Two of these, one on each side of a square steel post, form the fork that holds the foot of a tilt actuator.

- Datum: the actuator's pin, a 10 mm shoulder screw with a 40 mm long shoulder. One 2 mm washer goes under its head.
- The post is 25.4 mm wide and deep; its top is 30 mm below the pin.
- A clamp band's flat ears press on the outsides of the pair, from 41 to 127 mm below the pin. Their M8 bolt crosses 84 mm below it.
- The pair carries 750 N, leaning up to 27° from the post's line.
- The actuator's eye turns on the pin, which must sit without shake.
- Two a year.

Grip length comes first. The post and two plates of 6.35 mm make 38.1 mm. The washer brings that to 40.1 mm, so the 40 mm shoulder ends just inside the outer face and the nut takes up the pin's end play. The nut can't stop the pin from shifting sideways: it lands on the shoulder once the plates have closed by 0.1 mm. Bending each plate 0.05 mm over the 30 mm above the post takes about 630 N, which at a friction of 0.15 holds some 95 N a plate, against a load of 375 N. The hole's fit must do that.

At that thickness the load is light: 375 N on a 10 mm pin is 6 MPa of bearing pressure. The plate is as wide as the post, 25.4 mm, and rounded about the pin.

Its length follows from the band. The plate reaches 135 mm below the pin, so the ears lie flat on it over their whole height, and 105 mm of it can be welded to the post. A 9 mm hole passes the band's bolt.

The blank is laser-cut mild steel. The pin's hole is drilled and reamed through both plates after welding, because two holes made beforehand would not stay in line. It is reamed to the shoulder as measured, so that the pin just pushes in by hand; the screw then stays with its fork. A 10.1 mm hole would leave the 10 mm pin at least 0.1 mm of shake. A 10 H7 hole would not cure that: the screw's shoulder is made 0.013 to 0.049 mm under size, which with the hole's own 0.015 mm leaves up to 0.06 mm. The model has the hole at 9.98 mm, 0.01 mm over a shoulder in the middle of its range.

The model, in build123d:

```python
"""Clevis lug."""

from functools import cache
from build123d import *

PLATE_1_4 = 6.35
CLEAR = {3: 3.4, 4: 4.5, 5: 5.5, 6: 6.6, 8: 9, 10: 11, 12: 13.5, 14: 16, 16: 17.5}
BAND_Z = 1148
BAND_W = 86
CLEVIS_Z = 1275
CLEVIS_R = 12.7
CLEVIS_L = 135
PIN_HOLE = 9.98  # reamed after welding to suit the shoulder as measured, 9.951 to 9.987
BAND_BOLT_Z = BAND_Z + BAND_W / 2


@cache
def make_clevis_lug():
    with BuildPart() as lug:
        with BuildSketch():
            Circle(CLEVIS_R)
            Rectangle(2 * CLEVIS_R, CLEVIS_L, align=(Align.CENTER, Align.MAX))
        extrude(amount=PLATE_1_4)
        Hole(PIN_HOLE / 2)
        with Locations((0, BAND_BOLT_Z - CLEVIS_Z)):
            Hole(CLEAR[8] / 2)
    return lug.part


result = make_clevis_lug()
```
